A glossy frame is wanted for the scoop window in the mower's left flank, to cover the cut edge and lead the eye into the honeycomb behind. 100,000 a year, outdoors.

Datum: the ground under the rear axle; x toward the tail, z up; corners as (x, z, radius). The window goes straight through the curved shell, 3.5 mm thick: (-141, 120, 3), (-126, 120, 3), (-119, 156, 120), (-100, 188, 80), (-63, 211, 9), (-80, 240, 12), (-113, 218, 60), (-136, 170, 200).

The honeycomb panel lies 3.65 mm under the shell's outer face, and the frame is fixed to it. Keep this field open: (-138, 123, 1.5), (-129, 123, 1.5), (-122.5, 157, 120), (-103.5, 191, 80), (-78, 213, 7), (-84, 234, 6), (-109, 216, 60), (-133, 169, 200).

Paint would chip on an edge like this, so the gloss comes from a polished mould, in ASA that stands the sun.

The frame follows the shell's curve and stands 0.5 mm proud of it, which hides small differences in height. From that crest it falls inward to 2 mm under the skin, just outside the honeycomb's open field. The gap to the window is 0.55 mm at the crest and narrows to 0.25 at the back, which is the draft that lets the frame out of its mould. It doesn't centre the frame: the wide back goes in first and keeps at least 0.25 mm of play all round, so a jig must hold the frame in the middle of the window while the glue sets.

The crest ends in a flat 0.6 mm wide, the hidden back edge in a bevel. Knife edges there would fill badly and chip.

The back stops 0.1 mm short of the honeycomb panel, which leaves room for the glue. Along the bottom the frame stands a further 0.3 mm off the window, so the gate's stub doesn't touch the shell.

The part in CadQuery (millimetres):

```python
"""Left bezel."""

import math
import cadquery as cq

WALL = 3.5
GATE_ROOM = 0.3
SHELL_ROWS = [
    (-462, 163, 17, 156, 0.16, 2, 11), (-436, 176, 20, 160, 0.16, 2, 11), (-405, 189, 22, 165, 0.16, 2, 12),
    (-352, 208, 23, 172, 0.15, 3, 14), (-290, 225, 20, 179, 0.12, 5, 17), (-214, 240, 17, 184, 0.08, 7, 23),
    (-135, 251, 15, 187, 0.04, 9, 30), (-60, 258, 15, 186, 0.03, 5, 33), (20, 262, 17, 186, 0.03, 5, 33),
    (100, 262, 23, 181, 0.04, 12, 33), (140, 256, 26, 165, 0.06, 14, 33), (186, 246, 28, 136, 0.06, 14, 33)]
SILL_Z = 100
DECK_Y = 160
FENDER, FENDER_X, FENDER_RUN, FENDER_SWEEP = 19, -156, 44, 48
SCOOP = [(-141, 120, 3), (-126, 120, 3), (-119, 156, 120), (-100, 188, 80), (-63, 211, 9), (-80, 240, 12), (-113, 218, 60), (-136, 170, 200)]
SCOOP_MESH = [(-138, 123, 1.5), (-129, 123, 1.5), (-122.5, 157, 120), (-103.5, 191, 80), (-78, 213, 7), (-84, 234, 6), (-109, 216, 60), (-133, 169, 200)]
BEZEL_LAND = 0.6


def outline(corners, grow):
    """The corner arcs of a closed outline, offset outward by grow."""
    points = [cq.Vector(x, y, 0) for x, y, _ in corners]
    hand = math.copysign(1, sum(a.cross(b).z for a, b in zip(points, points[1:] + points[:1])))
    arcs = []
    for k, (p, (_, _, r)) in enumerate(zip(points, corners)):
        come, go = p - points[k - 1], points[(k + 1) % len(points)] - p
        a, b = come.normalized(), go.normalized()
        turn = math.atan2(a.cross(b).z, a.dot(b))
        out = cq.Vector(a.y + b.y, -a.x - b.x, 0).normalized() * hand
        p, convex, lead = p + out * (grow / math.cos(turn / 2)), math.copysign(1, turn * hand), math.tan(abs(turn) / 2)
        r = max(min(r, 0.49 * min(come.Length, go.Length) / lead) + grow * convex, 0.3)
        middle = p - out * (convex * r * (1 / math.cos(turn / 2) - 1))
        arcs.append(cq.Edge.makeThreePointArc(p - a * (r * lead), middle, p + b * (r * lead)))
    return arcs


def smooth(rows, x):
    """The row at x, on a smooth curve through the given rows."""
    k = max(0, min(len(rows) - 2, sum(row[0] <= x for row in rows) - 1))
    step = rows[k + 1][0] - rows[k][0]
    t = (x - rows[k][0]) / step

    def slope(i, column):
        near = [j for j in (i - 1, i) if 0 <= j < len(rows) - 1]
        weights = [1 / (rows[j + 1][0] - rows[j][0]) for j in near]
        return sum(w * w * (rows[j + 1][column] - rows[j][column]) for j, w in zip(near, weights)) / sum(weights)

    return [(1 + 2 * t) * (1 - t) ** 2 * rows[k][c] + t * t * (3 - 2 * t) * rows[k + 1][c]
            + step * t * (1 - t) * ((1 - t) * slope(k, c) - t * slope(k + 1, c)) for c in range(1, len(rows[0]))]


def skin(x, u):
    """A point of the shell's face: u runs 0 to 1 over the deck, to 2 round the shoulder, to 3 down the flank."""
    crown, fall, half, lean, belly, round_ = smooth(SHELL_ROWS, x)

    def deck(y):
        return crown - fall * (y / DECK_Y) ** 2

    def flank(z):
        up = z - SILL_Z
        t = min(max((x - FENDER_X - FENDER_SWEEP * (max(up, 0) / 120) ** 2.4) / FENDER_RUN, 0), 1)
        return half - lean * up - belly * (max(up, 0) / 100) ** 2 + FENDER * t * t * (3 - 2 * t)

    y = DECK_Y
    for _ in range(6):
        y = flank(deck(y) - round_ / 2)
    y0, z1 = y - 1.6 * round_, deck(y) - round_
    if u <= 1:
        return cq.Vector(x, y0 * u, deck(y0 * u))
    if u >= 2:
        z = z1 + (SILL_Z - 12 - z1) * (u - 2)
        return cq.Vector(x, flank(z), z)
    a, d, t = cq.Vector(x, y0, deck(y0)), cq.Vector(x, flank(z1), z1), u - 1
    b = a + cq.Vector(0, 1, deck(y0 + 0.5) - deck(y0 - 0.5)).normalized() * (0.9 * round_)
    c = d + cq.Vector(0, flank(z1 + 0.5) - flank(z1 - 0.5), 1).normalized() * (0.5 * round_)
    return a * (1 - t) ** 3 + b * (3 * t * (1 - t) ** 2) + c * (3 * t * t * (1 - t)) + d * t ** 3


def skin_inward(x, u):
    """The point, and the step in its own section that goes 1 under the face."""
    p = skin(x, u)
    n = (skin(x + 0.5, u) - skin(x - 0.5, u)).cross(skin(x, u + 0.002) - skin(x, u - 0.002)).normalized()
    return p, cq.Vector(0, -n.y, -n.z) * (1 / (n.y ** 2 + n.z ** 2))


def flank_y(x, z, depth):
    """How far out the face lies at x, z, that deep under the skin."""
    def spot(u):
        p, inward = skin_inward(x, u)
        return p + inward * depth

    (u0, p0), (u1, p1) = ((u, spot(u)) for u in (2, 2.2))
    while abs(p1.z - z) > 0.02:
        u0, p0, u1 = u1, p1, max(u1 + (z - p1.z) * (u1 - u0) / (p1.z - p0.z), 0.8)
        p1 = spot(u1)
    return p1.y


def hull(depth=0):
    """The sculpted body of the shell, that deep under its face."""
    sections, count = [], 54
    steps = [0, 0.28, 0.54, 0.76, 0.91, 1, 1.25, 1.5, 1.75, 2, 2.12, 2.28, 2.5, 2.75, 3]
    knots = [0, 35, 68, 96, 115, 127, 138, 149, 160, 171, 184, 200, 222, 247, 272]
    for k in range(count + 1):
        x = SHELL_ROWS[0][0] + k * (SHELL_ROWS[-1][0] - SHELL_ROWS[0][0]) / count
        right = [p + inward * depth for p, inward in (skin_inward(x, u) for u in steps)]
        right[-1] = cq.Vector(x, right[-1].y, SILL_Z - 12 - depth)
        points = [cq.Vector(x, -p.y, p.z) for p in right[:0:-1]] + right
        arch = cq.Edge.makeSpline(points, parameters=[-t for t in knots[:0:-1]] + knots)
        sections.append(cq.Wire.assembleEdges([arch, cq.Edge.makeLine(points[-1], points[0])]))
    return cq.Solid.makeLoft(sections)


def bezel_loop(corners, grow, depth):
    """A closed curve round the scoop, that deep under the skin."""
    def on_skin(x, z):
        return cq.Vector(x, -flank_y(x, z, depth), z)

    spots = [arc.positionAt(t) for arc in outline(corners, grow) for t in (0.02, 0.26, 0.5, 0.74, 0.98)]
    points = [on_skin(p.x, p.y) for p in spots]
    edges = []
    for k in range(0, len(points), 5):
        a, b = points[k + 4], points[(k + 5) % len(points)]
        m = (a + b) * 0.5
        edges.append(cq.Edge.makeSpline(points[k:k + 5], parameters=[0, 1, 2, 3, 4]))
        edges.append(cq.Edge.makeSpline([a, on_skin(m.x, m.z), b], parameters=[0, 1, 2]))
    return edges


def make_left_bezel():
    """The glossy frame: proud of the shell at its rim, falling toward the honeycomb. The rim's crest and its hidden back edge end in lands."""
    rim = [(x, z + GATE_ROOM * (z == SCOOP[0][1]), r) for x, z, r in SCOOP]
    loops = [bezel_loop(rim, -0.55, -0.5), bezel_loop(rim, -0.55 - BEZEL_LAND, -0.5), bezel_loop(SCOOP_MESH, 0.4, 2), bezel_loop(SCOOP_MESH, 0.15, WALL + 1),
             bezel_loop(rim, -0.25 - 2 * BEZEL_LAND, WALL + BEZEL_LAND), bezel_loop(rim, -0.25, WALL - BEZEL_LAND)]
    faces = [cq.Face.makeRuledSurface(a, b) for one, other in zip(loops, loops[1:] + loops[:1]) for a, b in zip(one, other)]
    frame = cq.Solid.makeSolid(cq.Shell.makeShell(faces)).fix()
    return cq.Workplane(obj=frame).cut(cq.Workplane(obj=hull(WALL + 0.05)))


result = make_left_bezel()
```
